- Carries the plugs, contactors and fuses of a drone's four batteries (100.8 V), about 2.5 kg with their busbars and lugs, at up to 2.5 g. It also takes the push when a battery is plugged in.
- Datum: aircraft centreline, and the floor frame's top.
- It stands on the rear faces of two uprights. M4 screws at x ±178, heights 53 and 236.
- Two cross bars, 20 mm high, lie in the same plane, centred at −10 and 160. Each takes an M4 screw from the front at x 0.
- Plug bodies, 20 × 44 mm, pass through at x ±55, heights 44.5 and 214.5. M4 screws 18 mm either side.
- Contactor screws: x ±127, heights 17.5, 45.5, 187.5 and 215.5.
- Fuse screws: x ±71 and ±131, heights 91.5 and 141.5.
- A cover, 390 mm wide inside, slides on from behind. M4 screws in its sides, 17 mm back, heights 78 and 211.
- 60 a year.

A battery's plug pushes 55 mm off centre, while the uprights stand 356 mm apart. A sheet held only at its sides would give there, so I also tie it to both cross bars at the centre. The lower bar lies below the panel's edge, and a 110 mm wide tab reaches down to it.

The panel is 2 mm 5052-H32, 390 mm wide and 258 high. Both sides fold back by 28 mm. These lips stiffen the sheet and give the cover something to screw to. Their outside width matches the cover's inside.

Each plug window is 22 × 46 mm, 1 mm clear all round. The gear, plugs and uprights use 28 plain 4.5 mm holes. Where no hand can hold a nut, at the bars and the cover, 5.4 mm holes take clinch nuts. Every opening is laser-cut in the flat before two bends.

The model, in build123d:

```python
"""Power panel. Stands on y = 0, with its lips to the rear; a tab at its foot reaches the lower cross bar.
z is the height above the ground; the floor frame's top lies at z = 585."""

from collections import namedtuple
from build123d import *

Stock = namedtuple("Stock", "type w h wall", defaults=[0])  # box, tube, rect or round; w is the diameter of round stock
CLEARANCE = {3: 3.4, 4: 4.5, 5: 5.5, 6: 6.6, 8: 9, 10: 11}
FLOOR_Z = 555
SIDE_X = 178
FRAME = Stock("box", 30, 30, 2)
SHELF = Stock("box", 30, 20, 1.5)
FLOOR_TOP = FLOOR_Z + FRAME.h
CLINCH_M4 = 5.4
BATTERY_X = 55
TIER = 170
TRAY_T = 1.5
PLUG_Z = 30
PLUG_PITCH = 26
PLUG_WINDOW = (22, 46)
PLUG_SCREW_X = 18
PANEL_W, PANEL_Z, PANEL_H, PANEL_T, PANEL_LIP, PANEL_SCREW_IN = 386, 588, 258, 2, 28, 50
LID_SCREW_Y = 17
BUSBAR_PITCH = 60
CONTACTOR_PITCH = 24
CONTACTOR_X = BATTERY_X + BUSBAR_PITCH + CONTACTOR_PITCH / 2
FUSE_L = 76
CONTACTOR_SCREW_Z = 14
FUSE_SCREW_X = 30
FUSE_X = CONTACTOR_X + CONTACTOR_PITCH / 2 - FUSE_L / 2


def both_sides(points):
    return [(side * x, *rest) for x, *rest in points for side in (1, -1)]


STRINGS = [(side, FLOOR_TOP + TRAY_T + PLUG_Z + tier * TIER, 1 - 2 * tier) for tier in (0, 1) for side in (1, -1)]
PLUG_SCREWS = [(side * BATTERY_X + k * PLUG_SCREW_X, z + PLUG_PITCH / 2) for side, z, _ in STRINGS for k in (1, -1)]
GEAR_SCREWS = [at for side, z, way in STRINGS for k in (1, -1) for at in ((side * CONTACTOR_X, z + k * CONTACTOR_SCREW_Z), (side * FUSE_X + k * FUSE_SCREW_X, z + way * BUSBAR_PITCH))]
PANEL_HEIGHTS = (PANEL_Z + PANEL_SCREW_IN, PANEL_Z + PANEL_H - PANEL_SCREW_IN / 2)
PANEL_SCREWS = both_sides([(SIDE_X, z) for z in PANEL_HEIGHTS])
SHELF_Z = FLOOR_TOP - SHELF.h / 2
SHELF_SCREWS = [(0, SHELF_Z + tier * TIER) for tier in (0, 1)]
LID_HEIGHTS = (PANEL_Z + 1.5 * PANEL_SCREW_IN, PANEL_Z + PANEL_H - PANEL_SCREW_IN)


def strip(points, thickness, radius):
    """The section of a bent sheet that lies to the left of the points; radius is inside the bends."""
    points = [Vector(*p) for p in points]
    ways = [(b - a).normalized() for a, b in zip(points, points[1:])]
    lefts = [way.rotate(Axis.Z, 90) for way in (ways[0], *ways, ways[-1])]
    far = [p + (a + b) * (thickness / (1 + a.dot(b))) for p, a, b in zip(points, lefts, lefts[1:])]
    with BuildSketch() as section:
        Polygon(*points, *far[::-1], align=None)
        for near, away, before, after in zip(points[1:], far[1:], ways, ways[1:]):
            inside, outside = (away, near) if before.cross(after).Z > 0 else (near, away)
            fillet(vertices().sort_by_distance(inside)[0], radius)
            fillet(vertices().sort_by_distance(outside)[0], radius + thickness)
    return section.sketch


half = PANEL_W / 2 + PANEL_T
with BuildPart() as panel:
    extrude(Pos(0, 0, PANEL_Z) * strip([(-half, PANEL_LIP), (-half, 0), (half, 0), (half, PANEL_LIP)], PANEL_T, PANEL_T), amount=PANEL_H, dir=(0, 0, 1))
    with BuildSketch(Plane.XZ):
        with Locations((0, PANEL_Z)):
            RectangleRounded(2 * BATTERY_X, 2 * (PANEL_Z - SHELF_Z) + SHELF.h, 5)
    extrude(amount=-PANEL_T)
    with BuildSketch(Plane.XZ):
        with Locations(*((side * BATTERY_X, z + PLUG_PITCH / 2) for side, z, _ in STRINGS)):
            RectangleRounded(*PLUG_WINDOW, 2)
        with Locations(*PLUG_SCREWS, *GEAR_SCREWS, *PANEL_SCREWS):
            Circle(CLEARANCE[4] / 2)
        with Locations(*SHELF_SCREWS):
            Circle(CLINCH_M4 / 2)
    extrude(amount=-PANEL_T, mode=Mode.SUBTRACT)
    with Locations(Plane.YZ), Locations(*((LID_SCREW_Y, z) for z in LID_HEIGHTS)):
        Hole(CLINCH_M4 / 2)

result = panel.part
```
